This wall closes the rear of an upright magazine that holds 20 flat dominoes, each 46 × 22 × 7 mm, and it must let only the lowest one out to the rear. Heights count from the magazine floor's top. The stack reaches 140 mm; a 3 mm thick pusher drives out the lowest domino, and its top, at 5 mm, then carries the rest until it withdraws. The two side walls are 3 mm thick with inner faces 24 mm apart, and their rear edges stand out in the first, third and fifth of five 28 mm steps. A chute begins 4 mm behind the bore, and the magazine must lift out past it. Friction presses the held dominoes rearwards with up to 0.6 N. It works indoors and dry; one is needed a year.

The outlet height decides this wall. It must exceed 7 mm, yet still catch the next domino when that rests on the pusher and spans 5 to 12 mm. I start the wall at 9 mm: 2 mm clear over the domino that leaves, and 3 mm of overlap on the one that stays.

A flat panel laser-cut from 3 mm MDF carries 0.6 N easily and leaves 1 mm to the chute for lifting out. It is 30 mm wide, flush with the outsides of the side walls, and ends at 140 mm, level with a full stack.

Both edges are notched 3 mm deep in the first, third and fifth steps, where the side walls stand out. Each notch reaches 0.05 mm past its step, for glue. Below 28 mm the wall is therefore 24 mm wide and fits between the sides.

The model, in build123d:

```python
"""Tower rear."""

from build123d import *

T = 3  # MDF sheet
PLAY = 0.1  # glue line in fingers and tenons
DOMINO_W = 22
DOMINO_T = 7
CAPACITY = 20
BORE_W = DOMINO_W + 2
TOWER_W = BORE_W + 2 * T
STACK_H = CAPACITY * DOMINO_T
TOWER_FINGERS = 5
OUTLET_H = 9  # lets one domino out and holds the next back


def rectangle(u0, u1, v0, v1, mode=Mode.ADD):
    with Locations(((u0 + u1) / 2, (v0 + v1) / 2)):
        Rectangle(u1 - u0, v1 - v0, mode=mode)


def window(u0, u1, v0, v1):
    rectangle(u0, u1, v0, v1, Mode.SUBTRACT)


def gaps(start, length, count, first):
    """Every second finger of a joint, from the first (0) or the second (1), with room for the mating finger."""
    step = length / count
    return [(start + k * step - PLAY / 2, start + (k + 1) * step + PLAY / 2) for k in range(first, count, 2)]


def notch_edges(left, right, spans):
    """Finger gaps, one sheet deep, in both upright edges of a panel."""
    for v0, v1 in spans:
        window(left, left + T, v0, v1)
        window(right - T, right, v0, v1)


with BuildPart() as wall:
    with BuildSketch():
        rectangle(-TOWER_W / 2, TOWER_W / 2, OUTLET_H, STACK_H)
        notch_edges(-TOWER_W / 2, TOWER_W / 2, gaps(0, STACK_H, TOWER_FINGERS, 0))
    extrude(amount=T)

result = wall.part
```
